Signal socket for a servo motor's encoder, on top of its moulded PBT cover. Origin on the cover's flat seat; y toward the shaft end, z up.
- Seat: 26.4 mm wide in x. Its opening, 22.4x11.65 mm with 1 mm corners, is centred at y=-1.4 and has about 2 mm of wall or more round it.
- Cover's rear end: y=-10.9. In front, the socket may overhang the seat.
- Plug: nose 9.1x7 mm, two front corners cut off so that it fits one way only. Four M2 screws at x=±7, y=±4.2.
- Contacts: nine pins of 0.6 mm at 1.8 mm pitch, five at y=0.9 and four at y=-0.9. Their tails go down into the cover.
- Customers plug and unplug it; the joint to the cover is permanent.
- IP65, near 87 °C. 20,000 a year.

The socket joins a PBT cover for good, so it is moulded in the same kind of material, PBT-GF30, and welded with ultrasound. A rim enters the opening and is welded to it over a depth of 1.6 mm. It is moulded 0.4 mm larger than the opening all round, and so 1.6 mm thick; that excess melts into the seam. An excess of 0.1 mm would be too little to be sure of a tight one: a shear joint of this size needs about 0.3 mm on each side, and moulding tolerances can use up 0.1 mm. With 0.4 mm, 0.3 mm is still left then. Below the excess, the rim has a tip 0.5 mm long and 0.1 mm smaller than the opening all round, which slips in freely and centres the socket before the weld. The model shows the rim as moulded, 2.1 mm deep with its tip.

The base is 26.4 x 18.4 mm. The keyed mouth is 5.2 mm deep, so its walls guide the nose before the pins meet it. Its floor is 1.4 mm thick; each pin has its own hole there and is bedded in resin, which seals it.

Plastic threads would wear out with repeated plugging, so brass M2 inserts are melted into two raised cheeks beside the mouth. The cheeks are 4.9 mm high, which gives the 3 mm inserts their depth without a thick base. They are cored from below to avoid sink marks.

CAD program (build123d, mm):

```python
"""Encoder socket. As moulded, before it is welded. Its mouth is keyed by two cut corners.

The pins are not drawn; they stand 4.3 mm free above their 0.4 mm collars, and so end 0.5 mm below the mouth's lip.
"""

from build123d import *

COVER_Z = 139.5
LEAD_IN = 0.5
SLIP = 0.1
MOULD_DRAFT = 1
FINE_DRAFT = 0.6
COVER_WALL = 2
TOWER_X = 11.2
TOWER_W = 26.4
RIM_GAP = 0.15
RIM_Z = COVER_Z + RIM_GAP
SHROUD_T = 0.9
SHROUD_KEY = 1.2
SIGNAL_AT, SIGNAL_BASE, SIGNAL_SHROUD, SIGNAL_INSERTS = (TOWER_X, 146.1), (TOWER_W, 18.4, 2.4), (10.8, 9, 4.2), (14, 8.4)
SIGNAL_CHEEK, SIGNAL_ROWS, SIGNAL_PITCH, SIGNAL_PIN_D, SIGNAL_STEP, SIGNAL_STEP_R = (4.6, 13, 4.9), (5, 4), 1.8, 0.6, (23.6, 15.6, 0.7), 3
CHEEK_CORE, SIGNAL_FLOOR = (2, 3, 6), 1.4
WELD_H = 1.6
WELD_RIM_T = 1.2
WELD_BITE = 0.4
WELD_TIP = 0.5
TOWER_MOUTH_Z = (RIM_Z + COVER_WALL, SIGNAL_AT[1] + SIGNAL_BASE[1] / 2 - COVER_WALL)
TOWER_MOUTH, TOWER_MOUTH_AT = (TOWER_W - 2 * COVER_WALL, TOWER_MOUTH_Z[1] - TOWER_MOUTH_Z[0]), sum(TOWER_MOUTH_Z) / 2
INSERT_D = 3
INSERT_L = 3
PIN_PLAY = 0.1


def corners_of(across, along):
    return [(i * across / 2, j * along / 2) for i in (-1, 1) for j in (-1, 1)]


def row_of(count, pitch, y=0):
    return [((k - (count - 1) / 2) * pitch, y) for k in range(count)]


def level(z):
    return Plane.XY.offset(z)


def discs(d, spots, plane=Plane.XY):
    with BuildSketch(plane) as sketch:
        with Locations(*spots):
            Circle(d / 2)
    return sketch.sketch


def pad(size, radius, plane=Plane.XY, spots=((0, 0),)):
    with BuildSketch(plane) as sketch:
        with Locations(*spots):
            RectangleRounded(size[0], size[1], radius)
    return sketch.sketch


SIGNAL_PIN_SPOTS = row_of(SIGNAL_ROWS[0], SIGNAL_PITCH, SIGNAL_PITCH / 2) + row_of(SIGNAL_ROWS[1], SIGNAL_PITCH, -SIGNAL_PITCH / 2)
CHEEKS = row_of(2, SIGNAL_INSERTS[0])


def shroud_outline(size, less, z):
    """A shroud whose two front corners are cut off, so that the plug goes in one way only."""
    with BuildSketch(level(z)) as sketch:
        Rectangle(size[0] - 2 * less, size[1] - 2 * less)
        chamfer(sketch.vertices().group_by(Axis.Y)[-1], SHROUD_KEY - less / 2)
    return sketch.sketch


def weld_rim():
    """The rim that enters the cover's opening, as moulded: it is larger by the bite, which melts, and its tip slips in and centres the socket."""
    middle = [(0, SIGNAL_AT[1] - TOWER_MOUTH_AT)]
    with BuildPart() as rim:
        for bite, depth in ((WELD_BITE, WELD_H), (-SLIP, WELD_H + WELD_TIP)):
            extrude(pad([size + 2 * bite for size in TOWER_MOUTH], 1 + bite, spots=middle), -depth, taper=MOULD_DRAFT)
        extrude(pad([size - 2 * WELD_RIM_T for size in TOWER_MOUTH], 0.3, spots=middle), -WELD_H - WELD_TIP, mode=Mode.SUBTRACT)
    return rim.part


deck = SIGNAL_BASE[2]
with BuildPart() as socket:
    extrude(pad(SIGNAL_BASE, 1.5), deck - SIGNAL_STEP[2], taper=MOULD_DRAFT)
    extrude(pad(SIGNAL_STEP, SIGNAL_STEP_R, level(deck - SIGNAL_STEP[2])), SIGNAL_STEP[2], taper=30)
    extrude(pad(SIGNAL_CHEEK, 1.2, level(deck), CHEEKS), SIGNAL_CHEEK[2], taper=FINE_DRAFT)
    extrude(pad(SIGNAL_SHROUD, 0.3, level(deck)), SIGNAL_SHROUD[2], taper=FINE_DRAFT)
    mouth, lip = (SIGNAL_INSERTS[0] - SIGNAL_CHEEK[0] - SLIP, SIGNAL_SHROUD[1] - 2 * SHROUD_T), deck + SIGNAL_SHROUD[2]
    extrude(shroud_outline(mouth, 0, lip), SIGNAL_FLOOR - lip, taper=FINE_DRAFT, mode=Mode.SUBTRACT)
    add(weld_rim())
    # The cheeks are cored from below
    extrude(pad(CHEEK_CORE, LEAD_IN, level(CHEEK_CORE[2]), CHEEKS), -CHEEK_CORE[2], taper=-MOULD_DRAFT, mode=Mode.SUBTRACT)
    extrude(discs(SIGNAL_PIN_D + PIN_PLAY, SIGNAL_PIN_SPOTS), SIGNAL_FLOOR, mode=Mode.SUBTRACT)
    extrude(discs(INSERT_D, corners_of(*SIGNAL_INSERTS), level(deck + SIGNAL_CHEEK[2])), -INSERT_L - 1, mode=Mode.SUBTRACT)

result = socket.part
```
